Heights are from the piston's top face, with the gripper closed. This piece carries the piston's force, 880 N up and 660 N down at 7 bar, to three levers over a 14 mm stroke.
- Piston: 14 mm bore, 10 thick. The lowest 2 mm of the bore is taken. An 11x1.5 O-ring must seal it. An M8 screw from below ends 3.3 above the datum and is tightened to 12 N m. Only the plunger's top can be reached to hold against it.
- Guide: a hard-anodised 20 mm bore from 14 to 29, with a nitrile rod seal. Above it lies a 26 mm well.
- Levers: hardened round ends, 7.96 high and 9.9 wide, centred at 39. Their centres stay between radius 7.5 and 9, and their tips reach in to 5.2.
- Room above, with the stroke made: 30 mm across up to 66, then 16 mm up to 72.

Quantity: 500 a year.

One C45 turning combines the rod, the lever groove and the piston's seat. The rod is ground to 19.92 mm and hard chromed to run in the 20 mm bore.

The groove is 8 mm high and goes all the way round, so the plunger may turn without disturbing the levers. Its faces are hardened and ground because the levers bear on a line. The 23 mm collars support the levers' full width, whose corners reach radius 10.2. The 9 mm core clears the lever tips by 0.7 mm and sees 660 / 63.6 = 10 MPa when closing. The lower collar stays 2 mm above the guide.

Below, a 13.96 mm stub, 7.5 mm long, centres the piston and holds the O-ring. It stops short of the 2 mm already taken in the piston's bore. The M8 thread is 14 mm deep, so the screw cannot bottom.

On top, a hexagon 10 mm across flats takes a socket against the 12 N m.

CAD program (FreeCAD, mm):

```python
"""Plunger. Origin: the end of the stub that carries the piston."""

import math
import FreeCAD as App
import Part
from FreeCAD import Vector

PISTON_STROKE = 14
EDGE = 0.5  # chamfer of turned edges, and lead-in of pilots
SMALL_EDGE = 0.3
SEAL_LEAD, SEAL_LEAD_ANGLE = 1.5, 20  # where a seal slides on
STUB_PLAY = 0.04
POINT = 140  # drill point
PITCH = {3: 0.5, 5: 0.8, 6: 1, 8: 1.25}  # ISO metric coarse
CYL_H = 49
SPIGOT_L = 12
ROD_D, ROD_PLAY = 20, 0.08  # before chrome and anodising
RING_SQUEEZE, RING_ROOM = 0.2, 1.4  # O-ring grooves, in cords
PIVOT_Z = 69
KNUCKLE_D = 8
COLLAR_D, COLLAR_LOW, COLLAR_TOP, NECK_D, NECK_FILLET = 23, 4, 6, 9, 0.5
HEX_AF, HEX_H, HEX_BLANK, HEX_EDGE = 10, 5, 12, 1.2  # a socket holds the plunger here while the piston bolt is tightened
RELIEF_W, RELIEF_DEPTH = 2, 0.4  # grinding relief at the end of the rod
STUB_D, STUB_L = 14, 7.5  # carries the piston
STUB_CORD = 1.5
STUB_RING_Z = 3.5
PISTON_H = 10
PISTON_M = 8
PISTON_THREAD = 14
SEAL_RISE = SEAL_LEAD * math.tan(math.radians(SEAL_LEAD_ANGLE))
PISTON_Z = CYL_H - SPIGOT_L - PISTON_STROKE - PISTON_H
PLUNGER_Z = PISTON_Z + PISTON_H - STUB_L
GROOVE_Z = PIVOT_Z - PISTON_STROKE / 2 - PLUNGER_Z  # middle of the plunger's groove
ROD_TOP = GROOVE_Z - KNUCKLE_D / 2 - COLLAR_LOW
COLLAR_Z = GROOVE_Z + KNUCKLE_D / 2 + COLLAR_TOP
PLUNGER_L = COLLAR_Z + HEX_H


def rims(piece, *rings):
    """The round edges about the piece's axis, each given as (diameter, z)."""
    circles = [e for e in piece.Edges if isinstance(e.Curve, Part.Circle)]
    return [e for e in circles
            if any(abs(2 * e.Curve.Radius - d) < 1e-4 and (e.Curve.Center - Vector(0, 0, z)).Length < 1e-4 for d, z in rings)]


def turned(*outline):
    """The solid that an outline of (radius, z) makes about the z axis."""
    points = [Vector(x, 0, z) for x, z in outline]
    return Part.Face(Part.makePolygon(points + points[:1])).revolve(Vector(0, 0, 0), Vector(0, 0, 1), 360)


def groove(d, bottom, top):
    """The room of a groove with root diameter d, open to the outside."""
    return turned((d / 2, bottom), (COLLAR_D, bottom), (COLLAR_D, top), (d / 2, top))


def rounded_groove(d, bottom, top):
    room = groove(d, bottom, top)
    return room.makeFillet(NECK_FILLET, rims(room, (d, bottom), (d, top)))


def point_length(d):
    return d / 2 / math.tan(math.radians(POINT / 2))


def drilled_depth(m, thread):
    """A blind tapped hole is drilled two pitches deeper than its thread."""
    return thread + 2 * PITCH[m]


def ring_groove(bore, cord):
    """Root diameter and width of the groove of an O-ring that seals in a bore."""
    return bore - 2 * cord * (1 - RING_SQUEEZE), cord * RING_ROOM


def hole_form(mouth, steps):
    """The room of a hole that runs down from z = 0: a 90 degree lead-in, then steps of (diameter, depth)."""
    outline, z = [(0, 0), (mouth / 2, 0)], (steps[0][0] - mouth) / 2
    for d, depth in steps:
        outline += [(d / 2, z), (d / 2, -depth)]
        z = -depth
    outline.append((0, z - point_length(steps[-1][0])))
    return turned(*outline)


def tapped(m, thread):
    return hole_form(m + 2 * EDGE, [(m, thread), (m - PITCH[m], drilled_depth(m, thread))])


rod_d, stub_d = ROD_D - ROD_PLAY, STUB_D - STUB_PLAY
root_d, groove_w = ring_groove(STUB_D, STUB_CORD)
low, high = GROOVE_Z - KNUCKLE_D / 2, GROOVE_Z + KNUCKLE_D / 2
bolt_hole = tapped(PISTON_M, PISTON_THREAD)

plunger = turned((0, 0), (stub_d / 2, 0), (stub_d / 2, STUB_L), (rod_d / 2 - SEAL_RISE, STUB_L), (rod_d / 2, STUB_L + SEAL_LEAD),
                 (rod_d / 2, ROD_TOP - RELIEF_W / 2), (COLLAR_D / 2, ROD_TOP - RELIEF_W / 2), (COLLAR_D / 2, COLLAR_Z),
                 (0, COLLAR_Z))
plunger = plunger.cut(rounded_groove(NECK_D, low, high))  # groove for the levers
plunger = plunger.cut(groove(root_d, STUB_RING_Z - groove_w / 2, STUB_RING_Z + groove_w / 2))
plunger = plunger.cut(rounded_groove(rod_d - 2 * RELIEF_DEPTH, ROD_TOP - RELIEF_W, ROD_TOP))  # grinding relief

plunger = plunger.makeFillet(NECK_FILLET, rims(plunger, (stub_d, STUB_L)))
plunger = plunger.makeChamfer(EDGE, rims(plunger, (stub_d, 0), (COLLAR_D, COLLAR_Z)))
plunger = plunger.makeChamfer(SMALL_EDGE, rims(plunger, (COLLAR_D, low), (COLLAR_D, high), (COLLAR_D, ROD_TOP)))

blank = Part.makeCylinder(HEX_BLANK / 2, HEX_H, Vector(0, 0, COLLAR_Z))
blank = blank.makeChamfer(HEX_EDGE, rims(blank, (HEX_BLANK, PLUNGER_L)))
# flats of the hexagon
hex_r = HEX_AF / 2 / math.cos(math.radians(30))
corners = [Vector(hex_r * math.cos(math.radians(60 * i)), hex_r * math.sin(math.radians(60 * i)), COLLAR_Z) for i in range(6)]
hexagon = Part.Face(Part.makePolygon(corners + corners[:1])).extrude(Vector(0, 0, HEX_H))
plunger = plunger.fuse(hexagon.common(blank)).removeSplitter()
plunger = plunger.makeFillet(NECK_FILLET, [e for e in plunger.Edges
                                           if isinstance(e.Curve, Part.Line) and abs(e.CenterOfMass.z - COLLAR_Z) < 0.01])

plunger = plunger.cut(bolt_hole.rotated(Vector(0, 0, 0), Vector(1, 0, 0), 180))

result = plunger
Part.show(result)
```
